Connect a feeder's spindle to its soft rotor blades and, above them, to a soft stirrer. The hub lifts off with the food hopper and must drop back onto the spindle at any angle, yet keep six rotor pockets in step with the spindle.

Heights are from the rotor's underside. The spindle has a 7 mm core up to 14.6 mm, with six radial fins, 1.4 mm thick and 11.45 mm across, pointed at the top, from 4.9 to 14.3 mm. Round it stands a fixed collar 18 mm across, up to 3.9 mm. A ring 39 mm across, up to 2.7 mm, centres the hub.

The blades are a soft sleeve with a bore of about 43 mm, 16.1 mm high. The hopper's floor lies from 16.4 to 17.9 mm, with a 9.8 mm hole. The stirrer's socket runs from 18.9 to 23.9 mm, under a closed, pointed top that ends at 28.4 mm. Peak torque is 0.68 N·m, at a jam; the speed is 5.4 rpm. Food contact, frequent washing, 20,000 a year.

Dropping on at any angle calls for a coupling that aligns itself. Six fins hang inside a 12.2 mm socket, pointed downward like the spindle's own, so the two sets slip past each other. With six of them, every position is a correct one for the pockets.

The two sets touch at the inner edges of the hub's fins, 3.8 mm from the axis. At 0.68 N·m each fin carries 0.68 / (6 × 0.0038) = 30 N there, 2.3 mm from its root in the socket's wall. Over the 5.4 mm of height where both sets have their full thickness, it bends at that root with 6 × 30 × 2.3 / (5.4 × 1.4²) = 39 MPa. Acetal, which yields at about 65 MPa, takes that, slides well on the ring and isn't harmed by washing.

The body is a cup, 43 mm outside and about 40 mm inside, which runs round the 39 mm ring and clears the fixed collar. Six outer keys, 2 mm wide and 1.1 mm proud, drive the blades, so their fit needn't carry torque. A 9 mm neck passes the hopper's floor, and a 6.4 mm square peg turns the stirrer. Neck and peg are cored from below, so they don't sink.

CAD program (CadQuery, mm):

```python
"""Rotor hub. A cup over the fixed collar, with the dogs that the spindle drives; z = 0 is the rotor's underside."""

import math
import cadquery as cq


def tan(degrees):
    return math.tan(math.radians(degrees))


DRAFT = 0.6
CORNER_R = 0.7
ROTOR_Z = 131.1
ROTOR_H = 16.1
POCKETS = 6
HUB_D_ROTOR = 43
SPINDLE_D = 12
DOG_Z, DOG_CORE, DOG_T, SPINDLE_TOP = 136, 7, 1.4, 145.7  # a dog for each pocket, so that the pockets keep in step with the spindle
NECK_D = 9
PEG = 6.4
PEG_TOP = 155
STIRRER_Z = 150


def post(d, root, tip):
    """A round boss, or the pin that forms a hole."""
    high = abs(tip - root)
    return cq.Solid.makeCone(d / 2 + high * tan(DRAFT), d / 2, high, cq.Vector(0, 0, root), cq.Vector(0, 0, tip - root))


def dog(inner, outer, root, tip):
    """A radial fin with a pointed end, hanging from root. Those of spindle and hub slip past each other, however the rotor stands."""
    half, shoulder = DOG_T / 2, tip + 1.6
    return (
        cq.Workplane("YZ", origin=(inner, 0, 0))
        .polyline([(-half - 0.1, root), (half + 0.1, root), (half, shoulder), (0.1, tip), (-0.1, tip), (-half, shoulder)])
        .close()
        .extrude(outer - inner)
    )


def hub_keys():
    more = ROTOR_H * tan(DRAFT)
    return (
        cq.Workplane("XY")
        .polarArray(HUB_D_ROTOR / 2 + 0.3, 0, 360, POCKETS)
        .rect(1.6 + 2 * more, 2 + 2 * more)
        .extrude(ROTOR_H, taper=DRAFT)
    )


def peg(root, tip, r):
    more = (tip - root) * tan(DRAFT)
    foot = cq.Sketch().rect(PEG + 2 * more, PEG + 2 * more).vertices().fillet(r + more)
    top = cq.Sketch().rect(PEG, PEG).vertices().fillet(r)
    return (
        cq.Workplane("XY", origin=(0, 0, root))
        .placeSketch(foot, top.moved(cq.Location(cq.Vector(0, 0, tip - root))))
        .loft(ruled=True)
    )


roof, mouth, neck = SPINDLE_TOP - ROTOR_Z, DOG_Z + 0.5 - ROTOR_Z, STIRRER_Z - ROTOR_Z

hub = (
    cq.Workplane(obj=post(HUB_D_ROTOR, 0, ROTOR_H))
    .union(hub_keys())
    .cut(post(HUB_D_ROTOR - 3.2, 0, roof))
    .union(post(SPINDLE_D + 3.2, roof, mouth))
)
hub = hub.edges("%CIRCLE").filter(lambda e: abs(e.Center().z - roof) < 0.01).fillet(CORNER_R)
hub = hub.cut(post(SPINDLE_D + 0.2, mouth, roof))

fin = dog(DOG_CORE / 2 + 0.3, SPINDLE_D / 2 + 0.6, roof, mouth + 0.3)
for k in range(POCKETS):
    hub = hub.union(fin.rotate((0, 0, 0), (0, 0, 1), -24 + 360 * k / POCKETS))

hub = hub.union(post(NECK_D, ROTOR_H, neck)).union(peg(neck, PEG_TOP - ROTOR_Z, 1.2))  # drives the stirrer
hub = (
    hub.edges("%CIRCLE")
    .filter(lambda e: abs(e.Center().z - ROTOR_H) < 0.01 and e.radius() < NECK_D)
    .fillet(CORNER_R)
)

result = hub.cut(post(3.8, roof, PEG_TOP - ROTOR_Z - 1.5))
```
